A wheel gearbox on a combat robot is closed on both sides by the same part, which also carries the axle's bearings. Distances run outward from the gearbox's middle plane.

- The case is 76 mm wide, with a 65 H7 bore straight through. Its rear top corner is rounded to 42 mm radius about the axle.
- Bearing 6004: 42 mm outside, 12 mm wide, inner face at 20 mm.
- One side takes a shaft seal 35 x 7, the other a blanking cap of the same size.
- The bearing nearer the wheel carries up to 3.8 kN when the robot lands on that wheel.
- The bearings must not be squeezed endwise.
- Grease stays in and dust stays out.
- The robot has two gearboxes, so four are needed a year.

Worm and wheel mesh properly only if both bearings are in line. Each cover therefore has a long spigot, 64.96 mm across and 18 mm deep, that fits the case's single through bore. Spigot, bearing seat and seal seat are turned in one chucking, so they share an axis.

The seat is 42 H7 and 12.1 mm deep, which gives the bearing 0.1 mm of end float. Outside it the bore narrows to 35 mm. That step holds the outer ring, and the same bore takes either the seal or the cap, so one part serves all four places. At 3.8 kN the seat sees 3,800 / (42 x 12) = 7.5 MPa, which aluminium bears easily.

The flange is 5 mm thick and 84 mm across, to match the case's rounded corner. Four M4 screws on a 75 mm circle hold it. The load goes through the spigot, and the screws only keep it in.

CAD program (build123d, mm):

```python
"""Side cover."""

import math
from build123d import *

UP = (Align.CENTER, Align.CENTER, Align.MIN)
DOWN = (Align.CENTER, Align.CENTER, Align.MAX)
CLEAR = {3: 3.4, 4: 4.5, 5: 5.5, 6: 6.6, 8: 9, 10: 11}  # clearance holes
LEAD_IN = 0.5  # chamfer of bores and shaft ends
RUN = 0.04  # play of a running or locating fit, off the shaft


def ring(count, diameter, start=0):
    """Evenly spaced points on a pitch circle."""
    turns = [math.radians(start + 360 * k / count) for k in range(count)]
    return [(diameter / 2 * math.cos(t), diameter / 2 * math.sin(t)) for t in turns]


CASE_W = 76
CASE_R = 42
CASE_BORE = 65
SIDE_SCREWS = ring(4, 75, 45)
SIDE_COVER_T = 5
SIDE_SPIGOT_END = 20
SEAL_D = 35
AXLE_BEARING_D = 42
AXLE_BEARING_W = 12
END_FLOAT = 0.1  # at each bearing


def barrel(d, z0, z1, mode=Mode.ADD):
    """A round step on the z axis."""
    with Locations((0, 0, z0)):
        Cylinder(d / 2, z1 - z0, align=UP, mode=mode)


def bore(d, z0, z1):
    barrel(d, z0, z1, Mode.SUBTRACT)


def drilled(d, depth, points, out=(0, 0, 1)):
    """Holes that start at the points, in a face that looks along out."""
    with Locations(*[Plane(p, z_dir=out) for p in points]):
        Cylinder(d / 2, depth, align=DOWN, mode=Mode.SUBTRACT)


def rims(piece, *places):
    """The circular edges about z with these diameters and heights."""
    circles = piece.edges().filter_by(GeomType.CIRCLE)
    return [e for e in circles for d, z in places if abs(2 * e.radius - d) < 0.005 and (e.arc_center - Vector(0, 0, z)).length < 0.005]


SIDE_COVER_FACE = CASE_W / 2 + SIDE_COVER_T

with BuildPart() as cover:
    barrel(2 * CASE_R, CASE_W / 2, SIDE_COVER_FACE)
    barrel(CASE_BORE - RUN, SIDE_SPIGOT_END, CASE_W / 2)
    bore(AXLE_BEARING_D, SIDE_SPIGOT_END, SIDE_SPIGOT_END + AXLE_BEARING_W + END_FLOAT)  # H7
    bore(SEAL_D, SIDE_SPIGOT_END, SIDE_COVER_FACE)  # H8
    chamfer(rims(cover, (2 * CASE_R, SIDE_COVER_FACE), (SEAL_D, SIDE_COVER_FACE), (CASE_BORE - RUN, SIDE_SPIGOT_END), (AXLE_BEARING_D, SIDE_SPIGOT_END)), LEAD_IN)
    drilled(CLEAR[4], SIDE_COVER_T, [(*p, SIDE_COVER_FACE) for p in SIDE_SCREWS])

result = cover.part
```
